- Shows a vacuum pump's type and ratings, readable from the front for the pump's whole life.
- The pump's round body is wrapped in water tubes, whose outsides reach up to 118 mm from the vertical axis behind the plate.
- Two posts, 8 mm across, stand out between the tubes. Their ends lie 118.5 from the axis, at one height and 34.7° apart. Each has a 2 mm hole for a grooved rivet with a 3.5 mm head.
- The posts are welded, so their places scatter by a few tenths.
- Warm, damp air and wiping with solvent.
- 400 a year.

A flat plate between these posts would run into the tubes, so the plate follows the body: it is rolled to an inside radius of 118.5 and lies on the post ends, about 0.5 mm clear of the tubes at the closest.

It is cut by laser from 0.8 mm aluminium 5052-H32, which rolls easily and does not rust, and is painted black. It measures 98 round the curve by 50 high, which leaves 13 mm beyond each rivet. The corners have a 2 mm radius so they do not catch a cloth.

The two holes are 72 apart along the curve and 2.6 across. That gives each 2 mm rivet 0.3 mm of play for the scatter of the posts. Even when pushed fully to one side, the 3.5 head still covers the hole.

A blank plate would show neither type nor ratings, so it carries three lines: DIFFUSION PUMP 150, 220 V AC 1000 W, and 5E-7 mbar. Even the small letters are 3 mm high, and all three lines keep clear of the rivet heads. They are engraved 0.2 mm deep through the paint while the plate is still flat, which leaves 0.6 mm of metal under them. They stand out as bare metal on black, and solvent cannot wipe them off.

CAD program (CadQuery, mm):

```python
"""Nameplate."""

from math import degrees
import cadquery as cq

PLATE_W = 98
PLATE_H = 50
PLATE_T = 0.8
PLATE_R = 118.5
PLATE_CORNER = 2
RIVET_PITCH = 72
RIVET_HOLE = 2.6
LINES = ("DIFFUSION PUMP 150", "220 V AC  1000 W", "5E-7 mbar")
LINE_PITCH = 12
LETTER_SIZE = 6  # makes the small letters 3 high
LETTER_DEPTH = 0.2
RIVET_TURN = degrees(RIVET_PITCH / 2 / (PLATE_R + PLATE_T / 2))

wrap = degrees(PLATE_W / (PLATE_R + PLATE_T / 2))
plate = (
    cq.Workplane("XZ")
    .center(PLATE_R + PLATE_T / 2, 0)
    .rect(PLATE_T, PLATE_H)
    .revolve(wrap, (-PLATE_R - PLATE_T / 2, 0, 0), (-PLATE_R - PLATE_T / 2, 1, 0))
    .rotate((0, 0, 0), (0, 0, 1), -wrap / 2)
    .edges("%LINE and (not |Z)")
    .fillet(PLATE_CORNER)
)

rivet = cq.Workplane("YZ", origin=(PLATE_R / 2, 0, 0)).circle(RIVET_HOLE / 2).extrude(PLATE_R)
for side in (-1, 1):
    plate = plate.cut(rivet.rotate((0, 0, 0), (0, 0, 1), side * RIVET_TURN))

# The lettering is engraved through the paint, before the plate is rolled
skin = (
    cq.Workplane("YX")  # keeps the seam of the round faces away from the letters
    .circle(PLATE_R + PLATE_T + 1)
    .circle(PLATE_R + PLATE_T - LETTER_DEPTH)
    .extrude(PLATE_H / 2, both=True)
)
for k, line in enumerate(LINES):
    start = (PLATE_R / 2, 0, (1 - k) * LINE_PITCH)
    letters = cq.Workplane("YZ", origin=start).text(line, LETTER_SIZE, PLATE_R)
    plate = plate.cut(skin.intersect(letters))

result = plate
```
